The front frame of a robot's chest screen closes the housing round a bought touch panel and gives children a smooth edge to touch. Measure from the centre of the rear housing's rim, which is 272 × 168 mm with 8 mm corners. Six screw towers stand 0.5 mm above that rim, at 127 mm to each side and at heights of −72, 0 and 72 mm; their 2.2 mm screws come from behind. The panel, 235 × 143 mm, is centred 2 mm above the datum, with its front 6 mm out from the rim. On it stands a glass of 225.8 × 129.8 mm, 3.1 mm high, which must stay free. A foam frame with an opening of 228 × 132 mm beds the panel and is squeezed to 1 mm. The housing may be up to 11 mm deep in front of the rim. Annual need is 3,000.

The glass should sit almost flush, nothing may press on its edge, and no screw may show in front. An injection moulded ABS frame does this with all its fixings on the back.

Its wall is 2.5 mm thick. The rear of the wall lies 7 mm from the rim, which leaves the 1 mm the foam needs. The window is 228 × 132 mm, so the glass has 1.1 mm all round. Inside a border about 6.4 mm wide the face is sunk by 0.3 mm, and the glass ends 0.1 mm below it. The raised border takes the first scrape when the screen lies face down.

Six bosses 4.6 mm across, with 1.7 mm pilot holes, meet the screw towers. Eight short ribs, two on each side of the panel, keep it from drifting on its foam. They stand 0.5 mm from the panel, so it meets them while the glass still has 0.6 mm to the window's edge. With ribs 1.2 mm away the glass would meet that edge first, after 1.1 mm, and with none above and below nothing would stop the panel from drifting up or down. The outer edge is rounded by 3 mm, and the sides have 2° of draft. The window is the only opening in the face: even a 1.6 mm pinhole in the sunk part below it would let spills into the housing outside the foam.

CAD program (CadQuery, mm):

```python
"""Screen bezel. x runs across, y (also u) up the screen and z (also n) out of its front; the centre of the rear housing's rim lies at z = 6.5."""

import math
import cadquery as cq

SIDES = (-1, 1)  # the robot's right and left; the screen faces +z
WALL = 2.5  # shells
DRAFT = 0.75  # degrees
SEAM = 0.3  # half of it is the gap to the rear housing's rim
SMALL_BOSS_D = 4.6
SMALL_PILOT_D = 1.7
SCREEN = (272, 168)
SCREEN_R = 8
SCREEN_SPLIT_N = 6.5
SCREEN_FRONT_N = 16
WINDOW, WINDOW_UP, WINDOW_R = (228, 132), 2, 1.5
BEZEL_RIM, BEZEL_STEP = 7, 0.3
DISPLAY, PANEL_PLAY = (235, 143, 5), 0.5  # 10.1 inch panel, and its distance from the ribs: less than the 1.1 that its glass has in the window
SCREEN_SCREWS = [(s * 127, u) for s in SIDES for u in (-72, 0, 72)]


def tan(degrees):
    return math.tan(math.radians(degrees))


def oblong(width, height, radius):
    return cq.Sketch().rect(width, height).vertices().fillet(radius)


def pocket(n, width, height, radius, length, draft):
    """A rounded block from the level n towards the front, which widens by draft."""
    grow = length * tan(draft)
    start = oblong(width, height, radius)
    end = oblong(width + 2 * grow, height + 2 * grow, radius + grow)
    return (
        cq.Workplane("XY")
        .placeSketch(start, end.moved(cq.Location(cq.Vector(0, 0, length))))
        .loft(ruled=True)
        .translate((0, 0, n))
    )


def pin(n, d, length, draft):
    """A round bar from the level n towards the front, which widens by draft."""
    return cq.Solid.makeCone(d / 2, d / 2 + length * tan(draft), length, cq.Vector(0, 0, n))


def pilot(n, depth, d):
    """The cored hole of a boss, with its lead-in."""
    lead_in = pin(n - 0.2, d + 2 * 0.8 * tan(30), 0.8, -30)
    return pin(n - 0.2, d + 0.05, depth + 0.2, -0.6).fuse(lead_in)


def place(shape, points):
    return cq.Workplane("XY").pushPoints(points).eachpoint(lambda loc: shape.moved(loc))


def screen_body(level, wall=0):
    """The half of the housing between the seam and the level n."""
    length = level - SCREEN_SPLIT_N - wall
    return (
        pocket(SCREEN_SPLIT_N, SCREEN[0] - 2 * wall, SCREEN[1] - 2 * wall, SCREEN_R - wall, length, -2)
        .faces(">Z")
        .edges()
        .fillet(3 - wall)
    )


inner = SCREEN_FRONT_N - WALL
boss_n = SCREEN_SPLIT_N + 0.5
boss_length = inner - SCREEN_SPLIT_N

bezel = screen_body(SCREEN_FRONT_N).cut(screen_body(SCREEN_FRONT_N, WALL))
bezel = bezel.cut(
    cq.Workplane("XY", origin=(0, 0, SCREEN_SPLIT_N)).box(SCREEN[0] + 10, SCREEN[1] + 10, SEAM)
)
bezel = bezel.union(place(pin(boss_n, SMALL_BOSS_D, boss_length, DRAFT), SCREEN_SCREWS))
bezel = bezel.cut(place(pilot(boss_n, boss_length, SMALL_PILOT_D), SCREEN_SCREWS))

# ribs at the panel's left and right
side_ribs = [(s * (DISPLAY[0] / 2 + PANEL_PLAY + 0.7), t * 38) for s in SIDES for t in SIDES]
bezel = bezel.union(place(pocket(inner - 4, 1.3, 24, 0.5, 4.5, 1).val(), side_ribs))

# ribs above and below it
level_ribs = [(s * 75, WINDOW_UP + t * (DISPLAY[1] / 2 + PANEL_PLAY + 0.7)) for s in SIDES for t in SIDES]
bezel = bezel.union(place(pocket(inner - 4, 24, 1.3, 0.5, 4.5, 1).val(), level_ribs))

bezel = bezel.cut(pocket(inner - 0.5, *WINDOW, WINDOW_R, WALL + 1, 3).translate((0, WINDOW_UP, 0)))
bezel = bezel.cut(
    pocket(SCREEN_FRONT_N - BEZEL_STEP, SCREEN[0] - 2 * BEZEL_RIM, SCREEN[1] - 2 * BEZEL_RIM, 3, 1, 45)
)

result = bezel
```
